- A two-wheeled drive unit under a pallet truck tilts 3° each way on this pin, so that both wheels share the load.
- Measured from the pin's middle, both ways: the tilting block carries 16 mm dry bushes from 61.5 to 73.5. Two sliding carriers hold the pin's ends in 16 mm bores from 74 to 108.9.
- The whole unit swivels about an upright axis through the pin's middle. Nothing may reach further than 117 from it.
- Worst load is 4.8 kN, when the truck's other drive unit hangs over a dip.
- The pin goes in from one side, on the bench, and must come out again with hand tools.
- Dust; no greasing.
- 600 pieces a year.

The pin has to pass through both carriers from one side and stay put, within 8 mm of room at each end. A head 20 mm wide and 3 mm thick stops it on one side. On the other a standard clip sits in a 12 mm groove, 0.8 mm beyond the carrier. The end is 4.5 mm beyond it, 113.4 mm from the middle, so it clears the limit.

The shank is 15.97 mm and slides through bores and bushes. Each carrier takes 2,412 N, about 24 mm outside the middle of its bush. That bends the pin with 57,900 N mm, or 145 MPa. The groove lies outside the loaded length, so it does not weaken the pin.

42CrMo4, turned between centres, hardened and ground, gives the dry bushes a hard running surface. The leading end has a 0.6 mm chamfer.

The part in build123d (millimetres):

```python
"""Rocker pin."""

from build123d import *

RUN = 0.03
CLIP_PLAY, PIN_END = 0.8, 4.5  # from what a pin grips to its clip, and to its end
CLIP = {9: (18.5, 1.1), 12: (23, 1.3)}  # DIN 6799, by groove: outside, thickness
PIVOT_D = 16
CARRIER = (34.925, 70)
YOKE_IN = 74


def outline(points, r=0, plane=Plane.XY):
    area = sum(p[0] * q[1] - p[1] * q[0] for p, q in zip(points, points[1:] + points[:1]))
    with BuildSketch(plane) as shape:
        Polygon(*(points if area > 0 else points[::-1]), align=None)
        if r:
            fillet(shape.vertices(), r)
    return shape.sketch


def chamfered(profile):
    """Corners (r, z) of a turned section; a third number is a chamfer there."""
    points = []
    for before, p, after in zip(profile[-1:] + profile, profile, profile[1:] + profile[:1]):
        corner = Vector(p[:2])
        cuts = [corner + (Vector(q[:2]) - corner).normalized() * p[2] for q in (before, after)] if len(p) > 2 else [corner]
        points += [(round(c.X, 4), round(c.Y, 4)) for c in cuts]
    return points


def turned(profile):
    revolve(outline(chamfered(profile), plane=Plane.XZ), Axis.Z)


def clip_groove(d, groove, z):
    width = CLIP[groove][1] + 0.05
    return [(d / 2, z), (groove / 2, z), (groove / 2, z + width), (d / 2, z + width)]


def pin_profile(d, grip, head, groove, stock=0):
    """A headed pin that grips from z = 0, with its clip's groove."""
    d, end = d - RUN + 2 * stock, grip + PIN_END
    return [(0, -head[1]), (head[0] / 2, -head[1], 0.5), (head[0] / 2, 0), (d / 2, 0), *clip_groove(d, groove, grip + CLIP_PLAY), (d / 2, end, 0.6 + stock), (0, end)]


ROCKER_GRIP = 2 * (YOKE_IN + CARRIER[0])
ROCKER_HEAD = (20, 3)

with BuildPart() as pin:
    turned(pin_profile(PIVOT_D, ROCKER_GRIP, ROCKER_HEAD, 12))

result = pin.part
```
